The sprayer's mast needs a foot. A fixed steel tube, 25 mm outside, stands upright in it and carries the sliding boom. All heights are below the socket's top face.

The tube's end rests 102 mm down. A rubber ring, 24 x 38 mm, lies on the top face and catches the boom when it is lowered. Two upright steel plates of the welded frame hold the socket left and right, from about 8 to 103 mm down; their spacing will follow your part. The tube must be removable, and tools reach the socket only from the front. A plate there has a 12 mm key hole 75 mm down, and above 53 mm down the front is open.

Braking with the boom raised bends the tube by about 55 N m at the top face. Water runs down the tube. We build 30 machines a year.

A round socket welded between two plates wants weldable steel, so it is turned from S235 bar. The outside is 38 mm, as wide as the rubber ring that it supports.

The bore is 25.2 mm and 102 mm deep, with a 1 mm lead-in. The tube has 0.2 mm of play, and the set screws press it against the rear wall. The 55 N m therefore load one screw and one end of that wall. Braking forward, it is the upper screw, with 55,000 / (102 - 25) = 714 N; braking backward, the lower one, with 55,000 / 75 = 733 N. An M6 screw and the steel wall bear that easily.

Two M6 set screws from the front hold the tube, 25 and 75 mm below the top. The lower one lines up with the key hole, and the upper one lies in the open. The wall is 6.4 mm thick, so each has a full diameter of thread.

An 8 mm floor carries the tube's end. A 10 mm hole through it lets the water out.

CAD program (build123d, mm):

```python
"""Mast socket. z = 0 is its underside and z = 110 its top face; the front is toward -y."""

from collections import namedtuple
from math import radians, sin, tan
from build123d import *

Z = Vector(0, 0, 1)
CUT = Mode.SUBTRACT
Turned = namedtuple("Turned", "start outer inner holes edge", defaults=((), (), 0.5))
SOCKET_D = 38
SOCKET_H = 110
SOCKET_FLOOR = 8
SOCKET_SET_Z = (35, 85)
SPIGOT_D = 25
SOCKET_SCREW = 6
SOCKET, SOCKET_BORE = Turned(0, [(SOCKET_D, SOCKET_H)], holes=[(-1, 10, SOCKET_FLOOR + 2, 0)], edge=1), SPIGOT_D + 0.2


def on(point, way=Z, across=None):
    """A place whose z axis points that way."""
    return Location(Plane(origin=point, z_dir=way, x_dir=across))


def rounding(before, corner, after, r):
    """Start, middle and end of the arc that rounds a corner."""
    u, v = (before - corner).normalized(), (after - corner).normalized()
    half = radians(u.get_angle(v)) / 2
    return corner + u * (r / tan(half)), corner + (u + v).normalized() * (r / sin(half) - r), corner + v * (r / tan(half))


def line_through(points, radii, closed=False):
    """Straights and arcs through corner points."""
    arcs = [rounding(points[k - 1], p, points[(k + 1) % len(points)], r) if r else (p, None, p) for k, (p, r) in enumerate(zip(points, radii))]
    edges = []
    for k, (start, middle, end) in enumerate(arcs):
        if middle is not None:
            edges.append(Edge.make_three_point_arc(start, middle, end))
        following = arcs[(k + 1) % len(arcs)][0]
        if (closed or k + 1 < len(arcs)) and (following - end).length > 1e-6:
            edges.append(Edge.make_line(end, following))
    return Wire(edges)


def sketch(corners):
    """A face from corners (x, y) or (x, y, radius)."""
    return Face(line_through([Vector(*c[:2]) for c in corners], [c[2] if len(c) > 2 else 0 for c in corners], closed=True))


def rounds(plane, d, centres, start, end, mode=Mode.ADD):
    with Locations(*[plane.location * Pos(u, v, (start + end) / 2) for u, v in centres]):
        Cylinder(d / 2, abs(end - start), mode=mode)


def holes(plane, d, centres, start=-1500, end=1500):
    rounds(plane, d, centres, start, end, CUT)


def spun(corners, at=Location(), mode=Mode.ADD):
    """A half section (r, z) revolved about the z axis of that place."""
    revolve(at * (Plane.XZ * sketch(corners)), Axis(at), mode=mode)


def core_drill(d, pitch):
    return round(d - pitch, 1)


def drilled(at, d, depth, pitch=0):
    """A blind hole into the face at that place, with its point; if tapped, the core hole goes three pitches deeper."""
    r, deep = (core_drill(d, pitch) / 2, depth + 3 * pitch) if pitch else (d / 2, depth)
    mouth = [(0, 2), (d / 2, 2), *([(d / 2, -depth), (r, -depth)] if pitch else [])]
    spun([*mouth, (r, -deep), (0, -deep - r * tan(radians(31)))], at, CUT)


def contour(piece, inside=False):
    """The outside or the bore of a turned piece as points (r, z). Edges are chamfered, except beside grooves."""
    runs, sense = (piece.inner, -1) if inside else (piece.outer, 1)
    sizes, ends, points = [-1e3, *[sense * d for d, _ in runs], -1e3], [piece.start, *[z for _, z in runs]], []
    for k, (d, _) in enumerate(runs, 1):
        for z, way, beyond in ((ends[k - 1], 1, sizes[:k][::-1]), (ends[k], -1, sizes[k + 1:])):
            groove = len(beyond) > 1 and beyond[0] < beyond[1] and beyond[0] < sizes[k]
            c = 0 if groove else min(piece.edge, (sizes[k] - beyond[0]) / 4)
            points += [(d / 2 - sense * c, z), (d / 2, z + way * c)][::way] if c > 0.1 else [(d / 2, z)]
    return points


def turn(piece):
    """Revolves a turned piece and drills its ends."""
    end = piece.outer[-1][1]
    spun([*contour(piece), *(reversed(contour(piece, True)) if piece.inner else [(0, end), (0, piece.start)])])
    for side, d, depth, pitch in piece.holes:
        drilled(on((0, 0, end if side > 0 else piece.start), Z * side), d, depth, pitch)


def set_screw_hole(z, d=6):
    """Tapped from the bore toward -y."""
    holes(Plane.XZ, d, [(0, z)], 0, 60)


with BuildPart() as p:
    turn(SOCKET)
    spun([(0, SOCKET_FLOOR), (SOCKET_BORE / 2, SOCKET_FLOOR), (SOCKET_BORE / 2, SOCKET_H - SOCKET.edge), (SOCKET_BORE / 2 + SOCKET.edge, SOCKET_H), (0, SOCKET_H)], mode=CUT)
    for z in SOCKET_SET_Z:
        set_screw_hole(z, SOCKET_SCREW)

result = p.part
```
